Dirty water behind a scrubbing robot is gathered between two rubber blades and sucked away. This part holds the blades and leads the air.

Origin: the squeegee's middle, at floor level.

- Blades: 3 mm thick, 41 mm high, about 340 mm long; they touch the floor, bend rearward and are changed by hand.
- Carrier plate: lies on top, 44 mm up, held by two M5 hand knobs 55.8 mm each side and 2 mm ahead, which screw into M5 × 8 mm inserts in 6 mm holes. It swings 15° each way about a pivot 60 mm ahead.
- Tyres: rear edge 86 mm ahead, from 138 to 182 mm each side; don't touch them at full swing.
- Hose cuff: 23.8 mm bore, 20 mm deep, pushed on from above at the middle.
- Guide rollers: 50 mm across, 207 mm each side, 20 mm ahead; their sleeves seat 24.3 mm up, held by 4.2 × 25 mm tapping screws.
- Loads: 27 N downward; 140 N on one roller, 18.5 mm up, if it catches a shelf.
- Wet, with mild cleaner.
- 2,000 a year.

Water should run to the hose by itself, so the body is an arc of 800 mm radius whose ends lead its middle by about 20 mm. A deeper curve would bring the ends nearer the tyres.

It is a channel 37 mm wide and 18 mm high, open below. Two grooves narrow from 3.2 to 2.7 mm, and small beads bite the rubber, so blades push in without tools. Dams shut the ends down to 7 mm above the floor. A snout reaches to 9 mm at the middle, so the air is led along the floor. Both are cut back where the front blade folds, up to 23 mm above the floor; the bent blade doesn't fill that room, so some air gets in higher up. Above, a 24.6 mm spigot stretches the cuff.

The guide rollers hang on bosses in hollow arms. A boss is 9.2 mm across at its root with a 3.4 mm bore, so 140 N × 22.5 mm / 75 mm³ = 42 MPa. The arm's 2.5 mm roof bends harder round the boss: as a disc of 13 mm radius, clamped at its edge and stiff within 5.8 mm, it sees 1.43 × 140 N × 24.3 mm / (13 mm × (2.5 mm)²) = 60 MPa. Unfilled plastics are marginal there; nylon with 30% glass has about 100 MPa. Injection moulding forms grooves, spigot and arms together.

The model, in CadQuery:

```python
"""Squeegee body. A curved channel with a groove for each blade; dams shut its ends, so most of the air sweeps the floor at about 25 m/s into the snout.
The origin is on the floor, 232 mm ahead of the squeegee's middle; the front faces -y."""

import math
import cadquery as cq

SIDES = (1, -1)
DRAFT = 0.0175                                      # 1 degree
ROOT = 1.2                                          # the radius in the mouldings' inside corners
PILOT_42 = 3.4


def ring(centre, radius, angles):
    return [(centre[0] + radius * math.cos(math.radians(a)), centre[1] + radius * math.sin(math.radians(a))) for a in angles]


LONG_SLEEVE = 11.3
SQUEEGEE_Y, SQUEEGEE_R, SQUEEGEE_ARC, SQUEEGEE_TOP, SQUEEGEE_FOOT = 232, 800, 12.2, 44, 26
SQUEEGEE_END = 176
BLADE_U, BLADE_T = 14.5, 3                          # each blade's middle, ahead of and behind the arc
GUIDE_ROLLER = (207, 212, 13)
ARC_CENTRE = (0, SQUEEGEE_Y - SQUEEGEE_R)
ARC_AXIS = ((*ARC_CENTRE, 0), (*ARC_CENTRE, 1))
KNOBS = ring(ARC_CENTRE, SQUEEGEE_R, (86, 94))


def tub(outline, z0, z1, slope):
    """A drafted, round-cornered box: outline (x0, x1, y0, y1, r) at z0, growing by slope toward z1."""
    x0, x1, y0, y1, r = outline

    def section(z, g):
        plane = cq.Workplane("XY", origin=((x0 + x1) / 2, (y0 + y1) / 2, z))
        return plane.rect(x1 - x0 - 2 * r, y1 - y0 - 2 * r).offset2D(r + g).val()

    return cq.Workplane(obj=cq.Solid.makeLoft([section(z0, 0), section(z1, slope * abs(z1 - z0))], True))


def rods(points, d, z0, z1, slope):
    """Upright cones at points (x, y), of diameter d at z0; they widen by slope toward z1."""
    length = abs(z1 - z0)
    way = cq.Vector(0, 0, 1 if z1 > z0 else -1)
    return cq.Workplane("XY").newObject(
        [cq.Solid.makeCone(d / 2, d / 2 + slope * length, length, cq.Vector(x, y, z0), way) for x, y in points])


def join_blended(piece, bosses, points, z, r=ROOT):
    """Joins bosses to a moulding, and rounds their roots, which are at height z."""
    roots = [cq.Vector(x, y, z) for x, y in points]
    return (piece.union(bosses).edges("%CIRCLE")
            .filter(lambda e: any((e.Center() - root).Length < 0.01 for root in roots)).fillet(r))


def swept(section, angle):
    """A section (ahead or behind the squeegee's arc, z), revolved to both sides of the middle."""
    return (cq.Workplane("YZ").polyline([(SQUEEGEE_Y + u, z) for u, z in section]).close()
            .revolve(2 * angle, (ARC_CENTRE[1], 0), (ARC_CENTRE[1], 1))
            .rotate(*ARC_AXIS, -angle))


def within_ends(half, lean=DRAFT):
    z0, z1 = SQUEEGEE_FOOT - 2, SQUEEGEE_FOOT + 28
    high = half - 30 * lean
    return (cq.Workplane("XZ", origin=(0, 150, 0))
            .polyline([(half, z0), (high, z1), (-high, z1), (-half, z0)]).close().extrude(-130))


def roller_arm(s, inset=0.0):
    x, y, _ = GUIDE_ROLLER
    return tub((*sorted((s * (x - 46 + inset), s * (x + 15 - inset))), y - 15 + inset, y + 18 - inset, 14 - inset), SQUEEGEE_FOOT,
               SQUEEGEE_TOP - inset, -0.06)


def pocket(room, r):
    """A room that is open below, with its other edges rounded."""
    return room.edges().filter(lambda e: e.Center().z > SQUEEGEE_FOOT + 1).fillet(r)


SPIGOT_TOP, SNOUT_Z, DAM_Z = SQUEEGEE_TOP + 22, 9, 7
FOLD_ROOM = [(-14, 0), (-0.5, 0), (-9, SQUEEGEE_FOOT - 3), (-14, SQUEEGEE_FOOT - 3)]   # snout and dams are cut back, so that the front blade can trail
BLADE_NOTCHES = (-10.5, -7.5, -4.5, -1.5, 1.5, 4.5, 7.5, 10.5)

top, foot, roof, boss = SQUEEGEE_TOP, SQUEEGEE_FOOT, SQUEEGEE_TOP - 3, GUIDE_ROLLER[2] + LONG_SLEEVE
middle = [(0, SQUEEGEE_Y)]


def groove(u, half):
    return swept([(u - half - 0.1, foot - 1), (u + half + 0.1, foot - 1), (u + half - 0.15, roof), (u - half + 0.15, roof)],
                 SQUEEGEE_ARC + 2).intersect(within_ends(SQUEEGEE_END - 2.5))


# channel
body = swept([(-18.6, foot), (18.6, foot), (18.25, top - 1.2), (17, top), (-17, top), (-18.25, top - 1.2)],
             SQUEEGEE_ARC + 2).intersect(within_ends(SQUEEGEE_END))

# roller arms
for s in SIDES:
    roller = [(s * GUIDE_ROLLER[0], GUIDE_ROLLER[1])]
    body = body.union(roller_arm(s))
    body = body.cut(pocket(roller_arm(s, 2.5).cut(within_ends(SQUEEGEE_END - 0.5, -DRAFT)), ROOT))
    body = join_blended(body, rods(roller, 8.6, boss, boss + 18, DRAFT), roller, top - 2.5)

# air room and blade grooves
dam = tub((-1, 1, SQUEEGEE_Y - 12.3, SQUEEGEE_Y + 12.3, 0.5), DAM_Z, roof + 1, 0.01)
dams = [dam.rotate(*ARC_AXIS, s * (SQUEEGEE_ARC - 0.4)) for s in SIDES]
snout = rods(middle, 24, SNOUT_Z, roof + 1, 0.009).rotate((0, SQUEEGEE_Y, 0), (0, SQUEEGEE_Y, 1), 90)
rooms = groove(0, 10.5).cut(dams[0]).cut(dams[1]).cut(snout)
for room in rooms.solids().vals():
    body = body.cut(pocket(cq.Workplane(obj=room), ROOT))
for s in SIDES:
    body = body.cut(pocket(groove(s * BLADE_U, BLADE_T / 2), 0.5))

body = join_blended(body, rods(KNOBS, 11, top - 11, top - 2, DRAFT), KNOBS, roof)
body = join_blended(body, rods(middle, 24.6, SPIGOT_TOP, SPIGOT_TOP - 23, DRAFT), middle, top, r=1)  # spigot for a 25 mm hose
body = body.union(dams[0]).union(dams[1]).union(snout)

beads = rods([(0, SQUEEGEE_Y + s * BLADE_U + t * (BLADE_T / 2 + 0.3)) for s in SIDES for t in SIDES], 1.2, foot + 0.5, roof + 0.5, 0.01)
for a in BLADE_NOTCHES:
    body = body.union(beads.rotate(*ARC_AXIS, a))   # they bite 0.3 to 0.45 into each side of a blade
ends = rods([(0, SQUEEGEE_Y + s * BLADE_U) for s in SIDES], 3.6, foot + 0.5, roof + 0.5, 0.01)
for s in SIDES:
    body = body.union(ends.rotate(*ARC_AXIS, s * (SQUEEGEE_ARC + 0.1)))  # these stop the blades creeping along

# holes
body = (
    body.cut(cq.Workplane("XY", origin=(0, 0, top - 9)).pushPoints(KNOBS).circle(6 / 2).extrude(9))
    .cut(rods([(s * GUIDE_ROLLER[0], GUIDE_ROLLER[1]) for s in SIDES], PILOT_42, boss, roof, -0.009))
    .cut(rods(middle, 19.6, SPIGOT_TOP, SNOUT_Z, 0.009))
    .cut(swept(FOLD_ROOM, SQUEEGEE_ARC))
)

result = body
```
